- Sits between a piston and its return spring. At assembly and overhaul, a rod screwed into it holds the spring compressed against the end cap.
- Datum: the piston's flat seat, in a round pocket of 188 mm. Inside 150 mm the piston is dished and gives no support.
- Spring: 19 mm wire, 138 inside, 176 outside, ends ground. It must stay centred, and needs its end about 10 from the seat.
- Rod: M20, on the axis, reaching in through the cap, whose outer end is 333 from the seat. A shorter rod is easier to handle.
- Room on the axis: 222 when the piston is fully out.
- Load: 10.2 kN from the spring in use, 5.9 kN on the rod.
- 1,000 a year.

One round piece can seat the spring, centre it and hold the rod, so this is an A356 gravity die casting, turned on both sides and tapped.

- The flange is 187.7 across and 10 thick. It drops into the pocket with 0.15 all round, and carries most of the coil's width above the ring where the piston supports it.
- A 136 pilot leaves 1 mm inside the coil. At 24 high it reaches past the whole 19 mm end coil.
- A hollow hat rises to 100, which brings the thread that much nearer the cap and shortens the rod. It stays well inside the 222 available.
- The tip is 26 thick, 1.3 thread diameters. At 5.9 kN its thread sees 5,900 / (π × 20 × 26) = 3.6 MPa.
- The hollow narrows from 72 to 28, so the wall thickens towards the tip. The tip freezes last and feeds the wall, and a riser on the tip feeds both.

CAD program (CadQuery, mm):

```python
"""Retractor plate."""

import math
import cadquery as cq

PISTON_CHAMFER = 1.5
ARM_BLEND = 3
PLATE_D, PLATE_T = 187.7, 10
PILOT_D, PILOT_H, PILOT_WALL = 136, 24, 7  # the pilot reaches past the spring's whole end coil
HAT_D, HAT_TIP_D, HAT_H, HAT_TIP = 84, 56, 100, 26
HAT_HOLLOW = (72, 28)  # its diameters at the back and under the tip: the wall thickens toward the tip, which feeds the casting
ROD_THREAD = (20, 2.5, 17.5)


def rims_at(body, *points):
    """The body's round edges that pass through these points (radius, height)."""
    return body.edges("%CIRCLE").filter(
        lambda e: any(math.hypot(e.radius() - r, e.Center().z - z) < 0.01 for r, z in points)
    )


def plate_casting():
    """The retractor plate as it is cast."""
    crest, pilot = PLATE_T + PILOT_H, PILOT_D / 2 - PILOT_WALL
    cast = [(pilot - 1, PLATE_T), (HAT_D / 2, PLATE_T), (HAT_HOLLOW[1] / 2, HAT_H - HAT_TIP)]
    plate = (
        cq.Workplane("XZ")
        .polyline([(HAT_HOLLOW[0] / 2, 0), (PLATE_D / 2, 0), (PLATE_D / 2, PLATE_T),
                   (PILOT_D / 2, PLATE_T), (PILOT_D / 2, crest), (pilot, crest), *cast[:2],
                   (HAT_TIP_D / 2, HAT_H), (0, HAT_H), (0, HAT_H - HAT_TIP), cast[2]])
        .close()
        .revolve(360, (0, 0, 0), (0, 1, 0))
    )
    return rims_at(plate, *cast).fillet(ARM_BLEND + 1)


plate = plate_casting()
plate = rims_at(plate, (PLATE_D / 2, 0), (PILOT_D / 2, PLATE_T + PILOT_H)).chamfer(PISTON_CHAMFER)
plate = plate.faces(">Z").workplane(origin=(0, 0, HAT_H)).hole(ROD_THREAD[0])

result = plate
```
